Four power leads, each 4 mm thick and already joined at both ends, enter a splashed equipment box through a notch in its 7 mm wooden front wall. The notch is 28 mm wide and 15 mm high and opens downward onto the deck. Seen from its middle, the leads lie 3.5 and 10.5 mm to each side, with their centres 4 mm above the deck. Something must close the notch round them, keep spray out and stop the wood from chafing them. It has to go on without undoing any lead. Five are needed a year.

A soft block squeezed into the notch seals against wood, deck and leads at once, so I cut it from closed-cell EPDM foam, which soaks up no water. It is 30 × 16 mm, 1 mm over the notch's size at each side and at the top, and 5 mm thick, which stays inside the 7 mm wall.

It has four 3.5 mm holes where the leads lie, 7 mm apart. That leaves 3.5 mm of foam between neighbours, and 2.75 mm outside the last ones. Holes of the leads' own size would leave only 14 mm of foam beside them, which would press on them less. These are 0.5 mm smaller: at the leads' level, 16 mm of foam is squeezed into the 12 mm that the leads leave free in the notch.

A slit runs from each hole straight down to the lower edge. The leads are pushed in sideways through it. The deck closes only the slits' lower edge: in a block of the notch's own size, a slit 0.4 mm wide would leave a gap 0.4 mm wide and 2 mm high right through, and spray would get in. So the slits are knife cuts that take no foam away, and the notch squeezes the foam shut round the leads. The cuts have no width, so the model below shows only the outline and the holes.

Laser cutting suits the outline and the holes, which are all cut in one plane, and needs no tool. A knife then makes the slits. Neoprene or PVC foam must not take the EPDM's place under the laser: both give off hydrogen chloride.

The model, in CadQuery:

```python
"""Lift grommet."""

import cadquery as cq

NOTCH_DEPTH = 15
GROMMET_T = 5
NOTCH_SQUEEZE = 1  # the foam is this much over at each side and at the top
LEAD_SQUEEZE = 0.5  # each hole is this much smaller than its lead
POWER_WAY_W = 28
MAIN_PITCH, LIFT_LEAD_D = 7, 4  # of the four power leads

width = POWER_WAY_W + 2 * NOTCH_SQUEEZE
depth = NOTCH_DEPTH + NOTCH_SQUEEZE
height = LIFT_LEAD_D
ways = [(side * k * MAIN_PITCH, height) for side in (1, -1) for k in (0.5, 1.5)]

result = (
    cq.Workplane("XY")
    .center(0, depth / 2)
    .rect(width, depth)
    .center(0, -depth / 2)
    .pushPoints(ways)
    # a knife slits the foam from here straight down to the lower edge, and takes none away
    .circle((LIFT_LEAD_D - LEAD_SQUEEZE) / 2)
    .extrude(GROMMET_T / 2, both=True)
)
```
